- Front of the ball that houses a drone's stabilised camera. It holds the window and locates the camera.
- Datum: the ball's centre; distances forward along the lens axis.
- The ball tilts inside a yoke with a clear radius of 40 mm over it and arms 33.5 mm to each side.
- The rear shell ends in a flat seam at 21 mm. Two 2.2 mm self-tapping screws enter blocks there, 6 mm wide, 25 mm above and below the axis.
- A foam ring seals the seam: 62 mm outside, 56 mm bore, 2 mm thick, to be squeezed to 1.4 mm.
- The camera is 28 mm square with its front at 22 mm. Its lens is 24 mm across and stands out 9 mm. A pad pushes it forward with about 20 N.
- Window: glass, 30 mm across, 1.5 mm thick, glued in all round.
- Rain and splashes; 100 a year.

The lens ends 31 mm from the centre, and the glass must sit ahead of it. I cut the ball off flat at 34 mm and sink the window 1.5 mm into that face, which leaves 1.5 mm of air before the lens. The outside keeps a radius of 38 mm, so it turns 2 mm clear under the yoke and 2.8 mm clear of its arms.

PA12, printed, makes the spherical skin and the stepped inside in one piece without a mould.

A collar with a 24.4 mm bore centres the lens. The camera's front rests on it in a square recess 1 mm deep. Around the collar the back is hollowed 3.5 mm, except for a 9 mm bridge that carries both screws.

Outside a diameter of 55.6 mm the seam face steps back 1.4 mm. The foam ring sits in that step while the bridge meets the shell's two screw blocks, so the screws' force does not crush the seal. The screw heads are sunk below the skin. Their holes come out 25 mm from the axis, though, inside the foam ring's inner radius of 28 mm, so the foam can't seal them: rain that gathers round a bare head would creep down the 2.6 mm hole into the ball. Each screw therefore goes in with a ring of neutral-cure silicone under its 4.2 mm head, and gets a fresh one whenever the ball has been opened.

CAD program (build123d, mm):

```python
"""Ball face. The ball's front, with the window; its collar centres the lens and holds the camera back.
The origin is the ball's centre; forward is -y, and up is z."""

from build123d import *

CLEAR = {2.2: 2.6, 2.5: 2.9, 2.9: 3.4, 3: 3.4, 4: 4.5, 5: 5.5, 6: 6.6}
FOAM_SQUEEZED = 1.4
BALL_R = 38
BALL_FLAT = 33
BALL_SEAM = -21
BALL_FACE = -34
BALL_SCREWS = [(0, -25), (0, 25)]
WINDOW, CAMERA, LENS = (30, 1.5), (28, 44), (24, 9)
BALL_GASKET = (62, 56)
Y = Vector(0, 1, 0)
UPRIGHT = (Align.CENTER, Align.CENTER, Align.MIN)


def holes(mouths, along, d, depth):
    with Locations(*[Plane(m, z_dir=along) for m in mouths]):
        Cylinder(d / 2, depth, align=UPRIGHT, mode=Mode.SUBTRACT)


def block(low, high, mode=Mode.ADD):
    with Locations(low):
        Box(*(Vector(high) - Vector(low)), align=Align.MIN, mode=mode)


def ball_skin():
    with BuildPart() as skin:
        Sphere(BALL_R, rotation=(90, 0, 0))
        block((-BALL_FLAT, BALL_FACE, -BALL_R), (BALL_FLAT, BALL_R, BALL_R), Mode.INTERSECT)
    return skin.part


with BuildPart() as part:
    add(ball_skin())
    split(bisect_by=Plane.XZ.offset(-BALL_SEAM), keep=Keep.TOP)
    with BuildSketch(Plane.XZ.offset(-BALL_SEAM)):
        Circle(26.5)
        Circle(LENS[0] / 2 + 2, mode=Mode.SUBTRACT)
        Rectangle(9, 2 * BALL_R, mode=Mode.SUBTRACT)
    extrude(amount=3.5, mode=Mode.SUBTRACT)
    with BuildSketch(Plane.XZ.offset(-BALL_SEAM)):
        Circle(BALL_R)
        Circle(BALL_GASKET[1] / 2 - 0.2, mode=Mode.SUBTRACT)
    extrude(amount=FOAM_SQUEEZED, mode=Mode.SUBTRACT)
    block((-CAMERA[0] / 2 - 0.3, -CAMERA[1] / 2, -CAMERA[0] / 2 - 0.3), (CAMERA[0] / 2 + 0.3, 0, CAMERA[0] / 2 + 0.3), Mode.SUBTRACT)
    holes([(0, BALL_FACE, 0)], Y, LENS[0] + 0.4, BALL_R)
    holes([(0, BALL_FACE, 0)], Y, WINDOW[0] + 0.6, WINDOW[1])
    holes([(x, BALL_SEAM, z) for x, z in BALL_SCREWS], -Y, CLEAR[2.2], 3)
    holes([(x, BALL_SEAM - 3, z) for x, z in BALL_SCREWS], -Y, 4.8, 15)  # the heads are bedded in silicone on the floors of these

result = part.part
```
